The lowest cross member in a robot's upright body carries a drip tray with a full 10 L tank, about 120 N. It also ties the two side frames together and holds the body shells. 1,000 a year.

Datum: the robot's axis, x forward, y left, and the tray's seat as height zero.
- Side frames: inner faces at y ±170, 5.5 mm holes at x ±70, 16 mm down. Their lips at x ±110 reach in to y ±154.
- Shells: seats at x ±180, M4 screws at y ±75, 16 mm down. Door magnets grip the same faces at y ±40.
- Drip tray: 6 mm pegs at (-120, 0) and (20, 0); outlet spigot, 12 mm across, at (-154, 121).
- A 25 mm hose passes upright at (-127, 152).
- Two cable trunks in grommets for 35 mm holes at (125, ±105).
- A 22 mm selector switch to IEC 60947-5-1 at (140, 0), with its lug to the rear.

Disinfectant may drip on it.

Four upright faces have to meet neighbours on four sides, so I cut one 2 mm S235 sheet and bend a 28 mm flange down on each side. The magnets need steel anyway. Powder coat covers it after the clinch nuts are in.

The side flanges are 170 mm wide with M5 nuts for the frames. The front and rear ones are 210 mm wide with M4 nuts for the shells, which leaves plain steel for the magnets at ±40 mm. The corners between are cut back, so the flanges bend freely.

Even a flat strip 170 mm wide, spanning 340 mm, would carry the load: 120 × 340 / 8 = 5.1 N m gives 45 MPa. The flanges add stiffness.

The peg holes are 6.6 mm and the outlet's is 15 mm. The 32 mm cut for the large hose breaks through the edge and becomes an open notch. The switch hole is 22.3 mm, with a 3.2 mm keyway that stops the switch turning.

The part in CadQuery (millimetres):

```python
"""Floor pan. Heights are measured from the ground under the robot: the tray's seat, the brief's height zero, is at z = 420."""

import cadquery as cq

SHEET, BEND_R = 2, 2
BEND_OUT = BEND_R + SHEET
CLINCH = {3: (4.2, 6.3, 1.5), 4: (5.4, 7.9, 2), 5: (6.4, 8.7, 2), 6: (8.7, 11, 4)}  # self-clinching nuts by thread: hole, body, height
WAY_D = 35
FRAME_Y = 172
PAN_X, PAN_Y, PAN_FLANGE, PAN_SCREW_DROP = 180, FRAME_Y - SHEET, 28, 16
PAN_FRONT_W, PAN_SIDE_W, PAN_SCREW_X = 210, 170, 70
FLOOR_PAN = 420
SHELL_SCREW_Y = 75
PAN_WAYS = ((125, 105), (125, -105))
RELEASE_AT = (140, 0)
RELEASE_HOLE, RELEASE_KEYWAY = 22.3, (3.2, 13)  # IEC 60947-5-1, mounting hole D22 with its keyway
HOSE_WAY = 15
RELIEF_WAY = 32
TRAY_PEGS = (-120, 20)
SPILL_AT = (-154, 121)
RELIEF_DROP = (-127, 152)
SIDES = (1, -1)


def both_sides(half):
    """A closed outline from its half on the side of +y."""
    return [*half, *[(x, -y) for x, y in reversed(half)]]


def flange(plane, reach, width, height):
    """A bend and its leg. plane: the plane of the section; reach: from the middle of the pan to the outer face."""
    return (
        cq.Workplane(plane, origin=(0, 0, top))
        .moveTo(reach - BEND_OUT - 1, 0)
        .lineTo(reach - BEND_OUT, 0)
        .tangentArcPoint((reach, -BEND_OUT), relative=False)
        .lineTo(reach, -height)
        .lineTo(reach - SHEET, -height)
        .lineTo(reach - SHEET, -BEND_OUT)
        .tangentArcPoint((reach - BEND_OUT, -SHEET), relative=False)
        .lineTo(reach - BEND_OUT - 1, -SHEET)
        .close()
        .extrude(width / 2, both=True)
    )


def threads(plane, offset, d, reach):
    """Holes for the clinched nuts of two opposite flanges."""
    return (
        cq.Workplane(plane, origin=(0, 0, top - PAN_SCREW_DROP))
        .pushPoints([(side * offset, 0) for side in SIDES])
        .circle(CLINCH[d][0] / 2)
        .extrude(reach + 1, both=True)
    )


HOSE_WAYS = ((HOSE_WAY, [SPILL_AT]), (RELIEF_WAY, [RELIEF_DROP]))  # down through the base

top = FLOOR_PAN
holes = [(WAY_D, PAN_WAYS), (6.6, [(x, 0) for x in TRAY_PEGS]), (RELEASE_HOLE, [RELEASE_AT]), *HOSE_WAYS]

quarter = [(PAN_X - BEND_OUT, PAN_FRONT_W / 2), (170, 128), (158, 148), (100, 148), (PAN_SIDE_W / 2, PAN_Y - BEND_OUT)]
plate = (
    cq.Workplane("XY", origin=(0, 0, top - SHEET))
    .polyline(both_sides([*quarter, *[(-x, y) for x, y in reversed(quarter)]]))
    .close()
    .extrude(SHEET)
)
for d, places in holes:
    plate = plate.pushPoints(places).circle(d / 2).cutThruAll()

keyway_w, keyway_l = RELEASE_KEYWAY
plate = plate.pushPoints([(RELEASE_AT[0] - keyway_l / 2, RELEASE_AT[1])]).rect(keyway_l, keyway_w).cutThruAll()

front = flange("XZ", PAN_X, PAN_FRONT_W, PAN_FLANGE)
flank = flange("YZ", PAN_Y, PAN_SIDE_W, PAN_FLANGE)

result = (
    plate.union(front)
    .union(front.mirror("YZ"))
    .union(flank)
    .union(flank.mirror("XZ"))
    .cut(threads("YZ", SHELL_SCREW_Y, 4, PAN_X))
    .cut(threads("XZ", PAN_SCREW_X, 5, PAN_Y))
)
```
